The thumb of a prosthetic hand swings about an upright shaft; this block joins the two. Datum: shaft's axis, z from the top of the wrist ring, x toward the thumb, y sideways.

- Steel shaft, 4 mm, through the block, between lugs at z = 10.2 and 32.8.
- The upper lug's web stands behind the block, 8.6 mm from the shaft's axis and 8 mm wide there. The block swings 40° to either side of it, and on one side 3° further, where a side plate meets a stop. The stop stands 8.4 mm from the axis, from z = 24 up, and the block's rear corner passes it.
- Two steel arms, 1.5 mm thick and 5.2 mm apart, carry the thumb. Their tails reach back to x = -3, from z = 11.3 to 26.
- A shoulder screw, 2 x 12 mm with a 3 mm M1.6 end, passes through arms and shaft at z = 13.8 and must be held.
- A side plate lies at y = 7.8 and another at -7.8, each with four 1.7 mm screws that reach 3.4 mm past it, at x, z = (3.2, 28.4), (2.9, 23.3), (3.4, 17.4), (5.4, 13). Each plate passes about 55 N to the block.
- The thumb's root, 12.5 mm in radius, turns about (18, 20.3), from 27° to 87° above level.
- Grip: 14.5 N at the thumb pad, 1.25 N m here.
- 25 a year.

One screw keys the steel arms to the shaft, but they could still tilt on it. So the block and the side plates hold them upright, and the block passes the 1.25 N m to the shaft. Its bore is 22 mm long, which makes about 85 N at each end, little enough for printed resin. It is printed upright, and the bore is reamed.

It is 15.6 mm wide, which puts the plates at their places, and 22 mm high, which leaves 0.3 mm at each lug. Behind the shaft it ends at x = -4.8, with rounded corners, so that 1.8 mm of wall remains behind the arms' tails. The corners' 3.2 mm radius keeps them within 8.1 mm of the shaft's axis, 0.5 mm clear of the web and 0.3 mm clear of the stop; square ones would reach 9.2 mm and strike both.

Two pockets, 1.6 mm wide, take the arms. Between them and the bore only a sliver of resin would remain, so it is cut away. The front is hollowed to a 12.9 mm radius, 0.4 mm clear of the thumb's root, and opened further up for the closed thumb.

The shoulder screw goes in from one side through a 2.2 mm hole and cuts its thread in the last 3.4 mm. The plates' screws have 1.3 mm pilot holes, 4 mm deep.

CAD program (build123d, mm):

```python
"""Thumb bracket. Turns with the swing shaft, and carries the root cheeks."""

from build123d import *

BRACKET_Z, BRACKET_TOP = 10.5, 32.5
THUMB_ROOT = (18, 20.3)
THUMB_RISE = 37
THUMB_FLEX = (-10, 50)
CHEEK_IN = 7.8
THUMB_R = 12.5
BRACKET_SCREWS = [(3.2, 28.4), (2.9, 23.3), (3.4, 17.4), (5.4, 13)]
CROSS_Z, CROSS_D, CROSS_L = 13.8, 2, 12  # the shoulder screw that keys the torque arms to the swing shaft
AXLE_D = 4
ARM_Y = 2.6
ARM_T = 1.5
PLAY = 0.03
PRINTED_PLAY = PLAY - 0.01  # of the shaft's bore as printed, before its reamer takes the last hundredth
PILOT = {1.7: 1.3, 2.2: 1.7, 2.9: 2.3}  # thread-forming screws in plastic
LOW = (Align.CENTER, Align.CENTER, Align.MIN)
ARM_TAIL = (-3, CROSS_Z - 2.5, 26)

back, bottom, top = ARM_TAIL
with BuildPart() as block:
    with BuildSketch(Plane.XY.offset(BRACKET_Z)) as plan:
        with Locations((-4.8, 0)):
            Rectangle(12.3, 2 * CHEEK_IN, align=(Align.MIN, Align.CENTER))
        fillet(plan.vertices().group_by(Axis.X)[0], 3.2)
    extrude(amount=BRACKET_TOP - BRACKET_Z)
    with Locations(Plane.XZ * Pos(*THUMB_ROOT)):
        Hole(THUMB_R + 0.4)
    with BuildSketch(Plane.XZ):  # room for the thumb when it is closed
        with Locations(Pos(*THUMB_ROOT) * Rot(0, 0, THUMB_RISE + THUMB_FLEX[1] - 3)):
            Rectangle(20, THUMB_R + 0.4, align=Align.MIN)
    extrude(amount=CHEEK_IN, both=True, mode=Mode.SUBTRACT)
    with Locations(*[(back, s * (ARM_Y + ARM_T / 2), bottom - 0.05) for s in (-1, 1)]):  # pockets of the torque arms
        Box(12, ARM_T + 0.1, top - bottom + 0.1, align=(Align.MIN, Align.CENTER, Align.MIN), mode=Mode.SUBTRACT)
    with Locations((0, 0, bottom - 0.05)):
        Box(3, 2 * ARM_Y, top - bottom + 0.1, align=LOW, mode=Mode.SUBTRACT)
    Cylinder((AXLE_D + PRINTED_PLAY) / 2, BRACKET_TOP, align=LOW, mode=Mode.SUBTRACT)
    for side in (-1, 1):
        with Locations(Plane.XZ.offset(side * CHEEK_IN)):
            with Locations(*BRACKET_SCREWS):
                Cylinder(PILOT[1.7] / 2, 8, mode=Mode.SUBTRACT)
    with Locations(Plane.XZ.reverse().offset(CHEEK_IN) * Pos(0, -CROSS_Z)):
        CounterBoreHole(PILOT[1.7] / 2, CROSS_D / 2 + 0.1, CROSS_L + 0.2, 2 * CHEEK_IN)

result = block.part
```
